- Drives a robot's shoulder or elbow from a worm gearmotor.
- Mates with a spur wheel of module 1, 54 teeth and 10 mm width, at 36 mm centre distance.
- Datum: the gearbox face. The motor shaft is 8 mm in diameter and 34 mm long, and can be machined to suit.
- The wheel's teeth lie from 17 to 27 mm.
- At 28 mm there is a plate with a bush that supports the shaft's end.
- Torque: 6 Nm continuous at 7.5 rpm, 9.6 Nm at the motor's current limit, in both directions. The worm holds the arm at rest, so the teeth stay loaded for hours.
- Greased, open, indoors.
- 4 a year.

A centre distance of 36 mm with 54 teeth of module 1 leaves 18 teeth for the pinion. At 9.6 Nm the tooth force is 9,600 / 9 = 1,070 N. Over the wheel's 10 mm that means about 340 MPa at the tooth root, so I take 42CrMo4 and harden the teeth.

The teeth are 12 mm wide and overlap the wheel on both sides, which forgives a small error along the shaft. They end 0.5 mm short of the plate, so the bush supports the shaft right beside them. The hub therefore points back to the gearbox. It is 15 mm in diameter, less than the 15.5 mm tooth root, and the hob runs out freely over it.

A set screw would work loose under a load that reverses. A 3 mm coiled pin goes through hub and shaft instead: 9,600 / 8 = 1,200 N on each of its two shear planes, or 2,400 N in all, and a heavy-duty one bears 7,600 N. The 8 mm bore is ground after hardening. Overall length is 20 mm.

The model, in CadQuery:

```python
"""Arm pinion. z = 0 is its toothed end, 27.5 mm from the gearbox face, and z runs back toward the gearbox."""

from math import acos, cos, pi, radians, sin, tan
import cadquery as cq

SPRING_HOLE = {3: 3.05, 4: 4.05}  # drilled H12, for an ISO 8748 coiled pin, which takes up 0.1 of offset between hub and shaft
LEAD_IN = 0.4  # on both edges of the hub's free end
PINNED_SHAFT = 8
PINION_TEETH = 18
MODULE = 1
BACKLASH = 0.1
PINION_HUB = 15
ARM_PINION_W, ARM_PINION_L, ARM_PINION_PIN_Z = 12, 20, 16


def teeth(module, count, addendum=1, backlash=BACKLASH):
    """An involute wheel of 20 degrees with a tooth on the x axis."""
    pitch = module * count / 2
    base, root, tip = pitch * cos(radians(20)), pitch - 1.25 * module, pitch + addendum * module

    def involute(r):
        turn = acos(min(base / r, 1))
        return tan(turn) - turn

    def half(r):
        return (pi * pitch / count - backlash) / (2 * pitch) + involute(pitch) - involute(r)

    def at(r, angle):
        return (r * cos(angle), r * sin(angle))

    start = max(base, root + 0.3 * module)
    radii, foot = [start + (tip - start) * k / 3 for k in range(4)], half(start) + 0.2 * module / root
    outline = cq.Workplane("XY").moveTo(*at(root, -foot))
    for k in range(count):
        middle, gap = 2 * pi * k / count, pi * (2 * k + 1) / count
        outline = (
            outline
            .lineTo(*at(start, middle - half(start)))
            .spline([at(r, middle - half(r)) for r in radii[1:]], includeCurrent=True)
            .threePointArc(at(tip, middle), at(tip, middle + half(tip)))
            .spline([at(r, middle + half(r)) for r in radii[-2::-1]], includeCurrent=True)
            .lineTo(*at(root, middle + foot))
            .threePointArc(at(root, gap), at(root, 2 * gap - middle - foot))
        )
    return outline.close()


pin_hole = (
    cq.Workplane("YZ", origin=(0, 0, ARM_PINION_PIN_Z))
    .circle(SPRING_HOLE[3] / 2)
    .extrude(PINION_HUB / 2, both=True)
)

result = (
    cq.Workplane("XY")
    .circle(PINION_HUB / 2)
    .extrude(ARM_PINION_L)
    .union(teeth(MODULE, PINION_TEETH).extrude(ARM_PINION_W))
    .faces(">Z")
    .workplane(origin=(0, 0, ARM_PINION_L))
    .hole(PINNED_SHAFT)
    .faces(">Z")
    .edges()
    .chamfer(LEAD_IN)
    .cut(pin_hole)
)
```
